- Stiffens the end of a half-round column cover and lets it be screwed to a flat plate.
- Datum: the column's axis, on the plate's side of the part; the cover lies at +x.
- Cover: ABS, 3 mm; its inside is half an oval, 113 mm in x and 152 mm in y.
- In one place of six the cover comes off for service: it only lies against the part, and isn't bonded to it.
- Two 4.2 mm tapping screws come from the plate at x 66, y ±111, and reach up to 13 mm into the part.
- The same part faces it in the other half of the column and may not touch it at x 0.
- A sheet-metal tab reaches x 88 between y −24 and 24.
- In one place a hollow aluminium profile passes inside the part instead: it reaches x 97 between y −55 and 55, with corners of 3 mm radius.
- Load: someone pushing or pulling the cover with about 50 N.
- 1,800 a year.

A thin cover end has no material for a screw, so the rib brings the thickness. ABS bonds to the cover like to itself. The shape is flat, so I rout it from 15 mm sheet, screw holes first and then the outline. No tool is needed, and one shape serves every place.

The 15 mm keeps the 13 mm of screw inside. The outer edge follows the cover with 0.15 mm for glue. The rib is about 7 mm wide, which leaves 16 mm or more to the tab, but only about 1.8 mm to the corners of the aluminium profile, so it can't grow wider there.

That is too narrow for the screws, so the rib swells to a round pad of 15 mm at each one, with a 3.4 mm pilot right through. Fillets of 4.5 mm lead into the pads and give the router's cutter room. The rib ends 2 mm short of the middle, so two facing ribs stay 4 mm apart.

The part in CadQuery (millimetres):

```python
"""Cover rib."""

import math

import cadquery as cq

WALL = 3  # thermoformed ABS
BOND = 0.15  # glue line
COLUMN = (116, 155)  # half axes
RIB_H, RIB_W, RIB_SCREW = 15, 7, (66, 111)
PILOT = {2.9: 2.3, 4.2: 3.4}  # for tapping screws
BOSS_R, FILLET_R = 7.5, 4.5
END_X = 2


def oval_point(inset, t, depth=0):
    """Point of the column oval at parameter t, moved inwards by depth."""
    a, b = COLUMN[0] - inset, COLUMN[1] - inset
    inward = cq.Vector(-b * math.cos(t), -a * math.sin(t)).normalized()
    return cq.Vector(a * math.cos(t), b * math.sin(t)) + inward * depth


def oval_arc(inset, t1, t2):
    return cq.Edge.makeEllipse(
        COLUMN[0] - inset,
        COLUMN[1] - inset,
        angle1=math.degrees(t1),
        angle2=math.degrees(t2),
    )


def oval_end(inset):
    """Parameter at which the column oval reaches the end of the rib."""
    return math.acos(END_X / (COLUMN[0] - inset))


OUTER, INNER = WALL + BOND, WALL + RIB_W
screw = cq.Vector(*RIB_SCREW)


def fillet_parameter(direction):
    """Where the fillet beside the screw boss touches the inner oval."""
    near = math.atan2(
        RIB_SCREW[1] / (COLUMN[1] - INNER), RIB_SCREW[0] / (COLUMN[0] - INNER)
    )
    far = near + direction * 0.2
    for _ in range(60):
        middle = (near + far) / 2
        centre = oval_point(INNER, middle, FILLET_R)
        if (centre - screw).Length < BOSS_R + FILLET_R:
            near = middle
        else:
            far = middle
    return (near + far) / 2


def fillet_arc(t):
    """Fillet from the inner oval to the screw boss, and its end on the boss."""
    start = oval_point(INNER, t)
    centre = oval_point(INNER, t, FILLET_R)
    end = screw + (centre - screw).normalized() * BOSS_R
    middle = centre + ((start - centre) + (end - centre)).normalized() * FILLET_R
    return cq.Edge.makeThreePointArc(start, middle, end), end


t_low, t_high = fillet_parameter(-1), fillet_parameter(1)
fillet_low, boss_low = fillet_arc(t_low)
fillet_high, boss_high = fillet_arc(t_high)
boss_middle = screw + ((boss_low - screw) + (boss_high - screw)).normalized() * BOSS_R

# one end of the rib, with its screw boss
rib_end = [
    fillet_low,
    cq.Edge.makeThreePointArc(boss_low, boss_middle, boss_high),
    fillet_high,
    oval_arc(INNER, t_high, oval_end(INNER)),
    cq.Edge.makeLine(
        oval_point(INNER, oval_end(INNER)), oval_point(OUTER, oval_end(OUTER))
    ),
]

profile = cq.Wire.assembleEdges(
    [
        oval_arc(OUTER, -oval_end(OUTER), oval_end(OUTER)),
        *rib_end,
        oval_arc(INNER, -t_low, t_low),
        *[edge.mirror("XZ") for edge in rib_end],
    ]
)

rib = (
    cq.Workplane("XY")
    .newObject([profile])
    .toPending()
    .extrude(RIB_H)
    .faces(">Z")
    .workplane(origin=(0, 0, 0))
    .pushPoints([(RIB_SCREW[0], side * RIB_SCREW[1]) for side in (-1, 1)])
    .hole(PILOT[4.2])
)

result = rib
```
